- Carries the magnetic field of a 120 W two-pole induction motor's rotor: 50 Hz, 2,778 rpm, 0.41 Nm.
- Stator: 36 mm bore, 64 mm long, 12 slots.
- Rotor shaft: seat 12.53 mm across and 64 mm long.
- Aluminium is cast through the core to form the cage. Its end rings are 34.6 mm outside and 17 mm inside, and its bars need at least 280 mm² in all.
- The melt must not escape to the outside of the core.
- Running current is limited, so the air gap must be small, yet safe with ball bearings at both ends.
- The torque should not pulse as teeth pass each other.
- Runs in warm oil. Volume: 4,000 a year.

An alternating field calls for thin sheets, so the core is a stack of 0.5 mm electrical steel, stamped and interlocked. It is 64 mm long to match the stator.

Fifteen pear-shaped slots of about 21 mm² give 315 mm² for the bars. The pear shape leaves teeth of nearly even width, about 2.5 mm, so no part of a tooth saturates much before the rest. The slots are closed: a 0.65 mm bridge outside each one holds the melt in.

The stack is twisted by 30° from end to end. That is one pitch of the 12 stator slots, so each bar passes a slot opening gradually and the torque stays smooth.

The finished outside is 35.5 mm, for an air gap of 0.25 mm. Stamped edges alone are not true enough for that, so the sheets carry grinding stock until the cage is cast. The bore is ground to 12.5 mm, 0.03 mm under the shaft, for a press fit.

CAD program (build123d, mm):

```python
"""Rotor core."""

from math import acos, degrees
from build123d import *

STATOR_BORE = 36
STACK_L = 64
AIR_GAP = 0.25
BARS, SKEW, BAR_HEAD, BAR_FOOT = 15, 30, (15.2, 1.9), (10, 0.8)  # centre and radius of each end of a bar
CORE_SEAT_D = 12.5


def section(points):
    """Half section of a round piece from (diameter, z) or (diameter, z, corner radius)."""
    with BuildSketch(Plane.XZ) as half:
        Polygon(*[(d / 2, z) for d, z, *_ in points], align=None)
        for d, z, *radius in points:
            if radius:
                fillet(half.vertices().sort_by_distance((d / 2, z, 0))[0], radius[0])
    return half.sketch.face()


def turned(points):
    with BuildPart() as piece:
        revolve(section(points), Axis.Z)
    return piece.part


def tube(bore, d, length):
    return turned([(bore, 0), (d, 0), (d, length), (bore, length)])


def rotor_bars():
    """Pear-shaped, between teeth of even width."""
    flank = degrees(acos((BAR_FOOT[1] - BAR_HEAD[1]) / (BAR_HEAD[0] - BAR_FOOT[0])))
    with BuildSketch() as bar:
        with BuildLine():
            head = CenterArc((BAR_HEAD[0], 0), BAR_HEAD[1], -flank, 2 * flank)
            foot = CenterArc((BAR_FOOT[0], 0), BAR_FOOT[1], flank, 360 - 2 * flank)
            Line(head @ 1, foot @ 0)
            Line(foot @ 1, head @ 0)
        make_face()
    skewed = Solid.extrude_linear_with_rotation(bar.sketch.face(), (0, 0, 0), (0, 0, STACK_L), SKEW)
    return [skewed.rotate(Axis.Z, 360 * k / BARS) for k in range(BARS)]


d = STATOR_BORE - 2 * AIR_GAP
bore = CORE_SEAT_D

with BuildPart() as core:
    add(tube(bore, d, STACK_L))
    add(rotor_bars(), mode=Mode.SUBTRACT)

result = core.part
```
